- Lines the hollow roll axis of a welding robot, so that cables and a hose don't rub on the drive. It turns with the forearm, ±190°.
- Datum: the front face of the hub that carries it; distances run backward.
- Hub: 40 mm bore, 56 mm long.
- The reducer's input shaft and its pulley spin round the tube with a 36 mm bore, from 57 to 134.5 mm.
- The housing's cover has a 35.5 mm hole; its outer face is at 185 mm. A V-ring for a 34 mm shaft, 6 mm wide, sits on the tube behind it and seals on the cover.
- Inside: four 5 mm leads and a 20 mm hose.
- Only cable drag as load. 300 a year.

The space is tight: 36 mm of spinning bore outside, leads and hose inside. I make the tube 34 mm outside, 1 mm clear of the spinning shaft all round, with a 29 mm bore. The 2.5 mm wall carries only cable drag, so 6061 aluminium will do. With the leads along the roof, about 23 mm stays free for the hose.

It is turned from thick tube and the bore is left as drawn. That saves boring a hole 196 mm long. Black anodising hardens the surface against rubbing.

At the front a seat 26 mm long and 0.08 mm oversize is pressed into the hub, and a 44 mm lip, 2 mm thick, stops it at the right depth. The rear end stands 9 mm out of the cover, enough for the V-ring. Both mouths have a 1 mm chamfer where the leads bend.

CAD program (FreeCAD, mm):

```python
"""Roll tube, along X: the hub's front face lies at x = 256, and backward is toward -X."""

import FreeCAD as App
import Part
from FreeCAD import Vector

LEAD_IN = 0.5
TIGHT = 0.08


def spin(profile):
    """Revolves corners (radius, level) about X."""
    points = [Vector(level, radius, 0) for radius, level in profile]
    face = Part.Face(Part.makePolygon(points + points[:1]))
    return face.revolve(Vector(0, 0, 0), Vector(1, 0, 0), 360)


ROOT_FACE = 256
ROLL_TUBE = dict(d=34, bore=29, seat=40, lip=44, rear=62)  # open at both ends


def roll_tube_profile():
    r, bore, seat_r, lip, rear = ROLL_TUBE["d"] / 2, ROLL_TUBE["bore"] / 2, (ROLL_TUBE["seat"] + TIGHT) / 2, ROLL_TUBE["lip"] / 2, ROLL_TUBE["rear"]
    return [
        (bore, rear + 1),
        (bore + 1, rear),
        (r - LEAD_IN, rear),
        (r, rear + LEAD_IN),
        (r, ROOT_FACE - 26),
        (seat_r - LEAD_IN, ROOT_FACE - 26),
        (seat_r, ROOT_FACE - 26 + LEAD_IN),
        (seat_r, ROOT_FACE),
        (lip, ROOT_FACE),
        (lip, ROOT_FACE + 2 - LEAD_IN),
        (lip - LEAD_IN, ROOT_FACE + 2),
        (bore + 1, ROOT_FACE + 2),
        (bore, ROOT_FACE + 2 - 1),
    ]


tube = spin(roll_tube_profile())

result = tube
Part.show(result)
```
